- The turning face of a small rotary table, to which users fix their tooling. Heights are measured down from its top face, angles about its axis.
- Tooling: 63 h8 rim; 30 H8 recess for a 1 mm spigot; six M5 threads on a 47 mm circle from 0°; 4 mm dowel at radius 23 mm, 30°.
- Spindle: Ø29.98 end with its face 9 mm down and a 17 mm bore. It has six M3 threads, 6.5 mm deep, on a 23 mm circle from 30°, and a 2 mm dowel standing 2 mm proud at radius 11.5 mm, 0°.
- A bearing's inner ring lies 13 mm down and must not be touched.
- A fixed ring, bore 42 mm and outside 65 mm, has its top 8 mm down.
- Loads: 390 N down, 230 N sideways, or 5 N·m of torque or tilt.
- Wires pass through the middle: 15 mm clear at least.

Rim and recess must run true, so both are turned in one chucking from 6061-T6 bar. The socket, which sets how they run on the spindle, is then turned with the rim held in soft jaws bored to size in place. Holes and slots are milled, and the part is anodised.

The plate is 7.5 mm thick, which leaves 0.5 mm over the fixed ring. The M5 threads lie over that ring: if they went right through, a tooling screw that goes in 8 mm would touch it and could jam the table. So they are blind, 5 mm deep in flat-bottomed holes of 5.5 mm, which leaves a 2 mm floor. Holes and threads are both milled, since a drill's point and a tap's lead would need more depth. In 6061-T6, 5 mm of thread strips at about 10 kN, above the 8.2 kN proof load of an 8.8 screw. A screw that is too long stops on the floor and leaves the tooling loose. Tightened to 3 N·m it presses there with about 4.5 kN, and the floor shears out at about 5.5 kN. Screws may go in 5 mm at most, at 3 N·m, and the user's instructions must say so. A 34 mm neck passes through the ring's 42 mm bore. Its 30 mm socket centres on the spindle and stops 0.5 mm short of the bearing, so the table seats on the spindle's end face alone.

Six M3 cap screws hold it through a 4.5 mm web. The recess is 4.5 mm deep: heads take 3 mm and the tooling's spigot has the other 1.5 mm. On the 23 mm circle the 5.5 mm heads just fit between the 17 mm bore and the recess wall.

The dowel slots, for spindle and tooling, run radially. They fix the angle and leave the centring to the round fits. A small dimple in the rim marks home.

The model, in build123d:

```python
"""Table. z = 0 is the neck's lower end and z points up, with the top face at 12.5.

TABLE_TOP, HUB_TOP and TABLE_Z are heights above the whole product's mounting face. The hub is the spindle.
"""

from build123d import *

MARK_D = 2
RIM_MARK_ANGLE = 175
EDGE = 0.3
M3_CLEAR = 3.4
MAIN = (30, 47, 9)
TABLE_D, TABLE_TOP, TABLE_T, BORE, RECESS_D, RECESS_DEPTH, RIM_CHAMFER = 63, 65, 7.5, 17, 30, 4.5, 0.8
FIXTURE_CIRCLE, FIXTURE_THREAD, HOLES = 47, 5, 6
FIXTURE_DEPTH, FIXTURE_CORE, FIXTURE_CORE_DEPTH = 5, 4.2, 5.5  # blind, so that no screw reaches the fixed ring below
SLOT_ANGLE, SLOT_R, SLOT_L, SLOT_W, SLOT_DEPTH = 30, 23, 6, 4, 4.5  # for an ISO 2338 dowel
TABLE_Z, HUB_TOP, COLLAR_D = 52.5, 56, 34  # the table seats on the hub's end, clear of the bearing
HUB_CIRCLE, HUB_SCREW_ANGLE, TABLE_H = 23, 30, TABLE_TOP - TABLE_Z
DOWEL_D = 2
DOWEL_SLOT_L = 3
DOWEL_SLOT_DEPTH = 2.5


def rebased(corners, origin):
    return [(d, z - origin, edge) for d, z, edge in corners]


TABLE = rebased([
    (BORE, HUB_TOP, EDGE), (MAIN[0], HUB_TOP, 0), (MAIN[0], TABLE_Z, EDGE), (COLLAR_D, TABLE_Z, EDGE),
    (COLLAR_D, TABLE_TOP - TABLE_T, 0), (TABLE_D, TABLE_TOP - TABLE_T, EDGE), (TABLE_D, TABLE_TOP, RIM_CHAMFER),
    (RECESS_D, TABLE_TOP, EDGE), (RECESS_D, TABLE_TOP - RECESS_DEPTH, 0), (BORE, TABLE_TOP - RECESS_DEPTH, EDGE),
], TABLE_Z)
DOWN = (Align.CENTER, Align.CENTER, Align.MAX)


def section(corners):
    with BuildSketch(Plane.XZ) as half:
        Polygon(*[(d / 2, z) for d, z, _ in corners], align=None)
        for d, z, edge in corners:
            if edge:
                chamfer(half.vertices().sort_by_distance((d / 2, z, 0))[0], edge)
    return half.sketch


def dimple(d):
    with BuildPart() as cone:
        Cone(0, d / 2, d / 2, align=DOWN)
    return cone.part


def radial_slot(r, angle, length=SLOT_L, width=SLOT_W):
    with BuildSketch() as slot:
        with PolarLocations(r, 1, angle):
            SlotOverall(length, width)
    return slot.sketch


def across(x, y, z, way=-1):
    """A place whose z axis points along -X, or with way = 1 along +X."""
    return Pos(x, y, z) * Rot(0, 90 * way, 0)


def radial(r, angle, z):
    """A place whose z axis points away from the z axis."""
    return Rot(0, 0, angle) * across(r, 0, z, 1)


RIM_MARK = radial(TABLE_D / 2, RIM_MARK_ANGLE, TABLE_H - TABLE_T / 2)

with BuildPart() as table:
    revolve(section(TABLE), Axis.Z)
    with Locations((0, 0, TABLE_H)):
        with PolarLocations(FIXTURE_CIRCLE / 2, HOLES):
            CounterSinkHole(FIXTURE_THREAD / 2, FIXTURE_THREAD / 2 + EDGE, FIXTURE_DEPTH, 90)
            Hole(FIXTURE_CORE / 2, FIXTURE_CORE_DEPTH)
        with PolarLocations(HUB_CIRCLE / 2, HOLES, HUB_SCREW_ANGLE):
            Hole(M3_CLEAR / 2)
    extrude(Pos(0, 0, TABLE_H) * radial_slot(SLOT_R, SLOT_ANGLE), -SLOT_DEPTH, mode=Mode.SUBTRACT)
    extrude(Pos(0, 0, HUB_TOP - TABLE_Z) * radial_slot(HUB_CIRCLE / 2, 0, DOWEL_SLOT_L, DOWEL_D), DOWEL_SLOT_DEPTH, mode=Mode.SUBTRACT)
    with Locations(RIM_MARK):
        add(dimple(MARK_D), mode=Mode.SUBTRACT)

result = table.part
```
